A rope trolley swings on this pin, which sticks out from a hanger on one side only.

Measure along the pin from the skyline's centre, positive towards the hanger.
- Trolley: two bronze bushes of 50 mm bore, with outer faces at -83.5 and 61.75.
- Loose thrust collar: 62 to 70.
- Hanger: 70 to 185, with a blind 50 mm bore whose floor is at 179. A 17.5 mm hole goes through the floor.
- Rope-keeping star: turns freely on a bronze bush of 30 mm bore, from -119.5 to -84.
- A cap at each end is held by an M16 screw that reaches up to 26 mm into the pin.

Load: 25 kN downwards at zero, doubled for jolts. The trolley rocks 20° each way. Outdoor use; 24 a year.

All the load hangs 70 mm out from the hanger's face, so bending there decides the pin. At 50 kN the moment is 3.5 kN m. A solid 50 mm section has 12,272 mm³, which gives 285 MPa, or 143 MPa in steady work. I turn it from 42CrMo4 bar, bought quenched and tempered.

The pin is plain from -83.75 to 179. A shoulder at the hanger would take the trolley's thrust, but it would put a notch at the worst section; the loose collar does that work. The pin's end stands on the bore's floor, and the screw pulls it tight.

The only step, down to 30 mm for the star, lies outside the last bush, where almost nothing bends the pin. The running surface is hardened, and the hard skin ends deep in the hanger, away from the bending. M16 threads, 30 and 28 mm deep, take the cap screws.

The model, in FreeCAD:

```python
"""Pivot pin. Plain where it bends: it stands on the floor of the hanger's bore, and a loose collar takes the rocker's thrust."""

import FreeCAD as App
import Part
from FreeCAD import Vector
from math import radians, tan

ROPE_X = -20
PIN_D = 50
PIN_FLOOR = 6
STAR_BUSH_BORE = 30
STAR_BUSH_THICK = 2
STAR_HUB = (-117.5, -84)
RUNNING_PLAY = 0.25
STAR_END = STAR_HUB[0] - STAR_BUSH_THICK - RUNNING_PLAY
HANGER_X = (90, 165)
HANGER_BACK = HANGER_X[1] - ROPE_X
PITCH = {4: 0.7, 5: 0.8, 6: 1, 8: 1.25, 10: 1.5, 12: 1.75, 16: 2, 18: 1, 20: 2.5, 22: 1.5, 60: 2}


def stepped(steps, edge=0.5):
    """A turned solid from (diameter, from, to) steps, with its two ends chamfered."""
    first, *others = [Part.makeCylinder(d / 2, stop - start, Vector(0, 0, start)) for d, start, stop in steps]
    solid = first.fuse(others).removeSplitter()
    ends = (steps[0][1], steps[-1][2])
    rims = [e for e in solid.Edges if any(abs(e.CenterOfMass.z - z) < 1e-4 for z in ends)]
    return solid.makeChamfer(edge, rims)


def blind_thread(d, face, way, depth):
    """A tapped hole on the axis, with the tap drill's run-on and point."""
    core, run_on = (d - PITCH[d]) / 2, depth + 3 * PITCH[d]
    axis = Vector(0, 0, way)
    thread = Part.makeCylinder(d / 2, depth, Vector(0, 0, face), axis)
    drill = Part.makeCylinder(core, run_on, Vector(0, 0, face), axis)
    point = Part.makeCone(core, 0, core * tan(radians(20)), Vector(0, 0, face + way * run_on), axis)
    return thread.fuse([drill, point])


shoulder, end = STAR_HUB[1] + RUNNING_PLAY, HANGER_BACK - PIN_FLOOR
pin = stepped([(STAR_BUSH_BORE - 0.06, STAR_END, shoulder), (PIN_D - 0.04, shoulder, end)], edge=1)
pin = pin.cut(blind_thread(16, STAR_END, 1, 30))
pin = pin.cut(blind_thread(16, end, -1, 28))

result = pin.removeSplitter()
Part.show(result)
```
